Six motor leads cross a joint that turns ±140°. They stand on edge as a band 61 mm high, which winds and unwinds round a drum of 65 mm radius. This part is the fence round the band.

Datum: the turning axis (x, y) and the top of the tray's floor, on which the part stands. It is TIG-stitched to that floor, on the outside only.
- A surrounding plate has an opening with sides at y = ±124 mm from x = -170 to 90, and a half-round end of 124 mm radius about x = 90.
- The ceiling comes down to 90 mm; within x ±109 and y ±154 it stays at 104 mm.
- The band's outer end is held against the inside at x = -70, on the +y side, by a bridge with two M4 screws, 74 mm apart and centred 48.5 mm high.
- From there the leads go off toward -x.
- No lead may rub on an edge.
- 80 a year.

The unwinding band needs room, so the wall follows the opening as an oval: 117 mm inside radius, with 90 mm between the centres of its round ends. In 2 mm S235 sheet that leaves 5 mm to the surrounding plate, and 3 mm at the flare beside the bridge.

It is 85 mm high, 5 mm under the lower ceiling, and covers the 61 mm band. Only the flat tab for the bridge and its flared end rise to 92.5 mm, where the ceiling is higher. Two 5.4 mm holes in the tab take pressed-in M4 nuts.

The oval stays open toward -x, between the tab and the end of the rolled part, so the leads can leave. Both ends are flared outward by 30° on a 16 mm radius. The leads then touch a smooth curve and not a cut edge.

The strip is laser-cut flat, rolled, and its edges are broken by hand.

CAD program (build123d, mm):

```python
"""Tray wall. x and y start from the turning axis, but z starts from the ground: the top of the tray's floor is at z = 480."""

from build123d import *

HEIGHT = 600
DECK_T = 20
DECK_Z = HEIGHT - DECK_T
PAD_T = 40
PAD_SHIM = (40, 2)  # diameter and thickness of the shims between the deck and the surrounding plate
PAD_Z = DECK_Z - PAD_SHIM[1] - PAD_T
DISCS = 10
DISC_PRESSED = 7.6
DISC_WASHER = 2
STACK_H = round(DISCS * DISC_PRESSED + 2 * DISC_WASHER)
SEAT_TOP = PAD_Z - STACK_H
TRAY_R, TRAY_L, TRAY_WRAP, TRAY_H = 117, 90, 130, 85  # inside the oval wall: radius, straight between its round ends, the angle of the open one, and height
TRAY_T = 2
TRAY_SPACER = (12, 6.4, 20)
FLARE_FLAT, FLARE_R, FLARE_ANGLE = 3, 16, 30  # both ends of the wall are rolled away from the band
TRAY_Z = SEAT_TOP + TRAY_SPACER[2] + TRAY_T
CLAMP_PITCH = 74
CLAMP_END = 7
CLAMP_TAB = 20
CLAMP_Z = TRAY_Z + 48.5
TRAY_CLAMP_X = -70
CLAMP_LOW, CLAMP_TOP = [CLAMP_Z + side * (CLAMP_PITCH / 2 + CLAMP_END) for side in (-1, 1)]
CLINCH = {4: (5.4, 7.9, 2), 5: (6.4, 8.7, 2), 6: (8.7, 11, 4)}  # self-clinching nut: hole, body, height
CLINCH_HOLE = {d: size[0] for d, size in CLINCH.items()}
UP = (0, 0, 1)


def clamp_screws(x):
    return [(x, CLAMP_Z + side * CLAMP_PITCH / 2) for side in (1, -1)]


def clamp_tab(x, low):
    """The flat end of drum or tray wall that carries a band clamp."""
    with BuildSketch() as tab:
        with Locations((x, (low + CLAMP_TOP) / 2)):
            Rectangle(CLAMP_TAB, CLAMP_TOP - low)
        with Locations(clamp_screws(x)):
            Circle(CLINCH_HOLE[4] / 2, mode=Mode.SUBTRACT)
    return tab.sketch


def rolled_section(x, radius, start, angle):
    """The guide's sheet, rolled to that inside radius about (x, 0)."""
    with BuildSketch() as section:
        with BuildLine():
            inside, outside = [CenterArc((x, 0), r, start, angle, mode=Mode.PRIVATE) for r in (radius, radius + TRAY_T)]
            add([inside, outside])
            for end in (0, 1):
                Line(inside @ end, outside @ end)
        make_face()
    return section.sketch


def flare_section():
    """An end of the tray's wall, running toward -x from (0, TRAY_R)."""
    with BuildSketch() as section:
        with Locations((-FLARE_FLAT / 2, TRAY_R + TRAY_T / 2)):
            Rectangle(FLARE_FLAT, TRAY_T)
        add(Pos(0, TRAY_R + TRAY_T + FLARE_R) * rolled_section(-FLARE_FLAT, FLARE_R, 270 - FLARE_ANGLE, FLARE_ANGLE))
    return section.sketch


root = TRAY_CLAMP_X + CLAMP_TAB / 2
with BuildPart() as wall:
    with BuildSketch(Plane.XY.offset(TRAY_Z)):
        for start, side in ((root, 1), (0, -1)):
            with Locations(((start + TRAY_L) / 2, side * (TRAY_R + TRAY_T / 2))):
                Rectangle(TRAY_L - start, TRAY_T)
        add(rolled_section(TRAY_L, TRAY_R, -90, 180))
        add(rolled_section(0, TRAY_R, 270 - TRAY_WRAP, TRAY_WRAP))
        add(Rot(0, 0, 180 - TRAY_WRAP) * flare_section().mirror(Plane.YZ))
    extrude(amount=TRAY_H)
    extrude(Plane.XZ.offset(-TRAY_R - TRAY_T) * clamp_tab(TRAY_CLAMP_X, TRAY_Z), TRAY_T)
    extrude(Pos(root - CLAMP_TAB, 0, TRAY_Z) * flare_section(), CLAMP_TOP - TRAY_Z, dir=UP)

result = wall.part
```
